Each side beam of our drone's frame has a row of open access holes and a draw latch in the middle. Design a cover for the holes that leaves the latch free. 8,000 a year.

All positions are from the centre of the beam's outer face, x along, y up. The beam is 88 mm high, and there is room to x ±145.
- To be covered: 11 mm holes at x ±92, y ±23.
- M5 threads just behind the beam's wall at x ±126, y ±16.
- 2.9 mm holes for 3.5 mm tapping screws at x ±38, y 10 and 20.
- Latch base: x ±28, y −31 to 23. Its wire loop, at x ±33, runs down over the face and sits barely more than 7 mm off the beam at the lower edge. The loop hangs on a 9 mm barrel at y −5, which reaches x ±30.8 and has its underside 7 mm off the beam.

It gets knocks, sun and washing, but no working load.

The cover only has to take knocks, so it is a hollow moulding in glass-filled nylon: 270 by 58 mm, 7 mm deep, with a 2.4 mm face. At x ±92 it reaches y ±29, just past the holes' edges at 28.5.

The latch stands in a window 59 mm wide that is open at the bottom, because the latch's base reaches lower than the panel. A raised rim, 0.8 mm high, stiffens the outline, but I stop it over the middle 78 mm, where the loop lies close to the face. That alone is not enough: with a face 7 mm high, the loop would clear the panel's lower edge by only 0.16 mm, and its barrel, which is wider than the window, would touch the face. So I sink the face by 0.5 mm over these 78 mm, which leaves 0.6 mm under the loop and 0.5 mm under the barrel. The face is 1.9 mm thick there, and the small screws' heads, 2.9 mm high, still lie below it.

The window cuts the panel nearly in two. That is why four small screws hold it right beside the latch, besides the four M5 at the ends. All heads sit in recesses on a floor 3.5 mm thick.

The outer edges slope 12°, which sheds knocks and releases easily from the mould. A small flat at one end takes the gate, out of sight of the face.

CAD program (CadQuery, mm):

```python
"""Side panel. Covers the beam's screws; the latch shows through its window. z runs outboard."""

import cadquery as cq

BOTH = (1, -1)
DRAFT = 1
PANEL_SCREW, PANEL_T, PANEL_SEAT = (126, 16), 7, 3.5
WINDOW_SCREWS = [(s * 38, z) for s in BOTH for z in (20, 10)]  # hold the panel beside the latch
BAIL_X = 33


def across_u(corners, radius=0):
    """Half an outline, completed by its image in the u axis; radius rounds the corners at its ends."""
    points = corners + [(u, -v) for u, v in corners[::-1]]
    sketch = cq.Sketch().polygon([*points, points[0]])
    return sketch.vertices("<X or >X").fillet(radius) if radius else sketch


def four(u, v):
    return [(a * u, b * v) for a in BOTH for b in BOTH]


def level(z, x=0, y=0):
    return cq.Workplane("XY", origin=(x, y, z))


def pegs(spots, d, start, end, draft):
    """Round bosses or holes, d across at start."""
    return level(start).pushPoints(spots).circle(d / 2).extrude(end - start, taper=draft)


face = [(135, 23.5), (100, 29), (-100, 29), (-135, 23.5)]
screws = four(*PANEL_SCREW)

panel = level(0).placeSketch(across_u(face, 2)).extrude(PANEL_T, taper=12)
# land for the gate
panel = panel.union(level(0, face[0][0] - 0.9).rect(2.2, 8).extrude(2, taper=DRAFT))

# hollow back, less the blocks around the screws and the window
screw_blocks = (
    cq.Sketch()
    .push(four(PANEL_SCREW[0] * 1.04, PANEL_SCREW[1] * 1.2))
    .rect(22, 18)
    .reset()
    .vertices()
    .fillet(3)
)
latch_block = cq.Sketch().rect(87.2, 29).vertices().fillet(3)
hollow = (
    level(0)
    .placeSketch(across_u([(u * 0.98, v * 0.89) for u, v in face]))
    .extrude(PANEL_T - 2.4, taper=12)
    .cut(level(PANEL_T).placeSketch(screw_blocks).extrude(-PANEL_T - 1, taper=2))
    .cut(level(PANEL_T).rect(64.4, 68).extrude(-PANEL_T - 1, taper=2))
    .cut(level(PANEL_T, 0, 19.5).placeSketch(latch_block).extrude(-PANEL_T - 1, taper=2))
)
panel = panel.cut(hollow)

# raised rim
rim_outside = across_u([(133.4, 22), (100, 27.4), (-100, 27.4), (-133.4, 22)], 1)
rim_inside = across_u([(131.6, 20.2), (100, 25.2), (-100, 25.2), (-131.6, 20.2)])
rim = (
    level(PANEL_T)
    .placeSketch(rim_outside)
    .extrude(0.8, taper=15)
    .cut(level(PANEL_T + 0.8).placeSketch(rim_inside).extrude(-0.8, taper=15))
)
panel = panel.union(rim)

# stops the rim and sinks the face under the latch's loop and barrel
panel = panel.cut(level(PANEL_T + 0.8).rect(2 * BAIL_X + 12, 70).extrude(-1.3, taper=15))

panel = panel.union(
    level(PANEL_T).pushPoints([(s * 76, 0) for s in BOTH]).rect(72, 2.4).extrude(0.8, taper=20)
)

window = cq.Sketch().rect(59, 56).vertices().fillet(3)
panel = panel.cut(level(PANEL_T + 1, 0, -4).placeSketch(window).extrude(-PANEL_T - 2, taper=2))

# cores the screws' bosses
panel = panel.cut(pegs([(s * 32.8, y) for s in BOTH for y in (15, 24.4)], 3, 0, PANEL_T - 2.4, 2))

for spots, head, shank in ((screws, 10.4, 5.6), (WINDOW_SCREWS, 7.4, 4)):
    panel = panel.cut(pegs(spots, head, PANEL_T + 0.8, PANEL_SEAT, 2))
    panel = panel.cut(pegs(spots, shank, PANEL_SEAT, 0, DRAFT))

result = panel
```
